The front frame of a robot's round screen head joins glass, display and rear shell. 100 a year. Depths are measured back from the glass's face; x is sideways and y up.

- Glass: 326 mm across, 3 thick, bonded on foam tape 12 wide and 1 thick. Its edge must be protected.
- Display: 229 x 149 x 6, central, bonded behind the glass.
- A plate behind the display, at depth 10.4, with 3.4 mm holes at (±125, ±45).
- Rear shell: outside radius 169, inside 166.3, front edge at 12.5.
- Inside the shell, a metal plate at depth 19.5 takes a hand's push on the glass. It has 4.5 mm holes at radius 152, at 0, 60, 120, 180, 225 and 315 degrees from x.
- Screws come from behind; none may show in front.
- Indoors, wiped daily.

One piece has to carry a glass seat in front and ten screw points at two depths behind. Without a mould, that suits PA12 powder printing, which needs no supports under the ledge. It is smoothed and painted afterwards.

The glass lies in a recess of radius 164, 1 mm larger than itself, and the rim stands 1 mm proud of it. A ledge 2.5 mm thick carries the tape and is cut out to 231 x 151 for the display.

Outside, the frame matches the shell's radius of 169. A lip of radius 165.5 slips into the shell, and a 1 mm gap between the edges hides small errors.

Six bosses, 11 mm across, reach back to the metal plate, so a push goes straight into it. They are bored 5.6 mm across, as the usual heat-set M4 insert needs. A 5 mm hole would be 0.6 mm too narrow: the insert couldn't start squarely, and would force out or split the boss. The 5.6 mm holes leave 2.7 mm of wall round them. Four shorter bosses end at 10.4 and take M3 inserts for the plate behind the display.

The model, in OpenSCAD:

```openscad
// Bezel.

$fn = 96;

HEAD_R = 169;
GLASS_R = 163;
GLASS_T = 3;
GLASS_TAPE = [12, 1];
BEZEL_DEPTH = 11.5;
BACK_FLOOR = -21.5;
BACK_EDGE = -12.5;
BACK_WALL = 2.7;
HEAD_SCREW_R = 152;
HEAD_SCREW_ANGLES = [0, 60, 120, 180, 225, 315];
DISPLAY = [229, 149, 6];
SCREEN_PLATE_Z = -10.4;
SCREEN_SCREW_XY = [125, 45];
HEAD_PLATE_T = 2;
HEAD_PLATE_TOP = BACK_FLOOR + HEAD_PLATE_T;
INSERT_L = 8;  // M4
INSERT_HOLE_D = 5.6;

seat = -GLASS_T - GLASS_TAPE[1];
lip = HEAD_R - BACK_WALL - 0.8;
rebate = GLASS_R + 1;
ledge = seat - 2.5;
eps = 0.01;

function arc(x, y, r, from, to, steps = 24) =
    [for (i = [0 : steps]) let (a = from + (to - from) * i / steps) [x + r * cos(a), y + r * sin(a)]];

module fourfold(x, y) {
    for (i = [-1, 1], j = [-1, 1])
        translate([i * x, j * y, 0]) children();
}

module head_screws() {
    for (a = HEAD_SCREW_ANGLES)
        translate([HEAD_SCREW_R * cos(a), HEAD_SCREW_R * sin(a), 0]) children();
}

module profile() {
    polygon(concat(
        [[0, seat], [rebate, seat]],
        arc(rebate + 0.8, 1 - 0.8, 0.8, 180, 90),
        arc(HEAD_R - 4, 1 - 4, 4, 90, 0),
        arc(HEAD_R - 1, -BEZEL_DEPTH + 1, 1, 0, -90),
        [[lip, -BEZEL_DEPTH], [lip, BACK_EDGE - 2.5], [lip - 2.5, BACK_EDGE - 2.5]],
        arc(lip - 2.5 - 2, ledge - 2, 2, 0, 90),
        [[0, ledge]]
    ));
}

difference() {
    union() {
        rotate_extrude($fn = 360) profile();
        head_screws()
            translate([0, 0, HEAD_PLATE_TOP])
                cylinder(r = 5.5, h = ledge - HEAD_PLATE_TOP + 1);
        fourfold(SCREEN_SCREW_XY[0], SCREEN_SCREW_XY[1])
            translate([0, 0, SCREEN_PLATE_Z])
                cylinder(r = 4.5, h = ledge - SCREEN_PLATE_Z + 1);
    }
    cube([DISPLAY[0] + 2, DISPLAY[1] + 2, 20], center = true);

    // blind holes of heat-set inserts
    head_screws()
        translate([0, 0, HEAD_PLATE_TOP - eps])
            cylinder(d = INSERT_HOLE_D, h = INSERT_L + 1.5 + eps);
    fourfold(SCREEN_SCREW_XY[0], SCREEN_SCREW_XY[1])
        translate([0, 0, SCREEN_PLATE_Z - eps])
            cylinder(d = 4, h = 10 + eps);
}
```
